Design the support that stands over a steering gear and carries its motor and angle sensor. The datum is the steering axis at the deck's top face, with x sideways.

- Gear: 184 across, from 3 to 33 high. A bolt and magnet on its axis reach 46.5.
- Pinion: 108 ahead, reaching 52 high. Its distance from the gear must be adjustable by about 1 mm either way.
- Motor, upright above the pinion: 50 mm pilot, four M5 threads on a 70 circle at 45°.
- Sensor, above the magnet with a gap of 2 to 3: body 22 across, reaching 11 below its flange; two M4 screws 44 apart across the machine.
- Deck threads: M5 at x ±127, 135 ahead and 15 behind.

At peak torque the teeth push 1.2 kN sideways. Fingers must not reach the mesh from the front. The place is dry, under a cover. 100 a year.

One bent piece can hold both motor and sensor, so their positions come from a single laser cut. I use 4 mm S235, powder coated.

It is a hat 186 long. Its legs stand 202 apart inside and leave 9 to the gear on each side. The top is at 60, which puts the sensor 2.5 above the magnet and leaves 4 over the pinion. The feet reach out to the deck threads.

The teeth push the legs sideways. The top sheet is as thin as the legs and over three times as long, so I don't count on it to keep their upper ends from turning. Each leg then takes 0.6 kN at a height of 56, which is 34 Nm on 496 mm³, or 68 MPa. S235 yields at 235, so that holds, and the top sways by 0.17 mm at most.

The slots in the feet are 6.6 wide with 3 of length, so the whole bridge slides about 2 either way to set the mesh. The sensor moves with it, so it is calibrated afterwards. The motor has a 50.3 hole and four 5.5 holes; the sensor's M4 threads are cut in the sheet. A flap folds down in front to 3 above the deck and shuts off the mesh.

The model, in build123d:

```python
"""Steering bridge. The deck's top face is z = 0, the steering axis stands at y = -300, and ahead is -y."""

import math
from build123d import *

SIDES = (1, -1)
CLEAR = {3: 3.4, 4: 4.5, 5: 5.5, 6: 6.6, 8: 9, 10: 11}
WIDE_M5 = 6.6
STEER_Y = -300
MODULE = 2
GEAR_TEETH = 90
PINION_TEETH = 18
PINION_Y = STEER_Y - MODULE * (GEAR_TEETH + PINION_TEETH) / 2
BRIDGE_H, BRIDGE_T, BRIDGE_Y = 60, 4, (-452, -266)
BRIDGE_SCREWS = [(s * 127, y) for s in SIDES for y in (-435, -285)]
STEER_MOTOR_PCD, ANGLE_SENSOR_PITCH = 70, 44


def anticlockwise(corners):
    corners = list(corners)
    area = sum(a[0] * b[1] - a[1] * b[0] for a, b in zip(corners, corners[1:] + corners[:1]))
    return corners if area > 0 else corners[::-1]


def turns(corners):
    """For each corner (x, y, radius): its point, the directions in and out, its radius, and 1 for a left turn or -1."""
    points = [Vector(*c[:2]) for c in corners]
    for k, (p, c) in enumerate(zip(points, corners)):
        a, b = (p - points[k - 1]).normalized(), (points[(k + 1) % len(points)] - p).normalized()
        yield p, a, b, c[2] if c[2:] else 0, math.copysign(1, a.cross(b).Z)


def outline(corners):
    """The face inside a polygon with rounded corners."""
    ends, edges = [], []
    for p, a, b, r, _ in turns(anticlockwise(corners)):
        reach = r * abs(a.cross(b).Z) / (1 + a.dot(b))
        ends.append((p - a * reach, a, p + b * reach, r))
    for k, (start, way, end, r) in enumerate(ends):
        edges.append(Edge.make_line(ends[k - 1][2], start))
        if r:
            edges.append(Edge.make_tangent_arc(start, way, end))
    return Face(Wire(edges))


def folded(points, t):
    """Section of bent sheet: the metal lies left of the points, and each inside radius is 1.25 t."""
    near, far = [], []
    for k, (p, a, b, _, hand) in enumerate(turns(points)):
        bend = 0 < k < len(points) - 1
        a, b = (a, b) if bend else (a, a) if k else (b, b)
        q = p + Vector(-a.Y - b.Y, a.X + b.X) * (t / (1 + a.dot(b)))
        near.append((p.X, p.Y, bend * t * (1.75 + hand / 2)))
        far.append((q.X, q.Y, bend * t * (1.75 - hand / 2)))
    return outline(near + far[::-1])


with BuildPart() as bridge:
    with BuildSketch(Plane.XZ.offset(-BRIDGE_Y[1])):
        add(folded(((-142, 0), (-101, 0), (-101, BRIDGE_H - BRIDGE_T), (101, BRIDGE_H - BRIDGE_T), (101, 0), (142, 0)), BRIDGE_T))
    extrude(amount=BRIDGE_Y[1] - BRIDGE_Y[0])
    with BuildSketch(Plane.YZ):  # keeps fingers from the mesh
        add(folded(((BRIDGE_Y[0] + 5, BRIDGE_H), (BRIDGE_Y[0] - 13, BRIDGE_H), (BRIDGE_Y[0] - 13, 3)), BRIDGE_T))
    extrude(amount=95, both=True)
    with BuildSketch():
        with Locations(*BRIDGE_SCREWS):
            SlotCenterToCenter(3, WIDE_M5, rotation=90)  # to set the mesh
        with Locations((0, PINION_Y)):
            Circle(50.3 / 2)
            with PolarLocations(STEER_MOTOR_PCD / 2, 4, 45):
                Circle(CLEAR[5] / 2)
        with Locations((0, STEER_Y)):
            Circle(22.3 / 2)
            with GridLocations(ANGLE_SENSOR_PITCH, 0, 2, 1):
                Circle(4 / 2)  # M4
    extrude(amount=BRIDGE_H, mode=Mode.SUBTRACT)

result = bridge.part
```
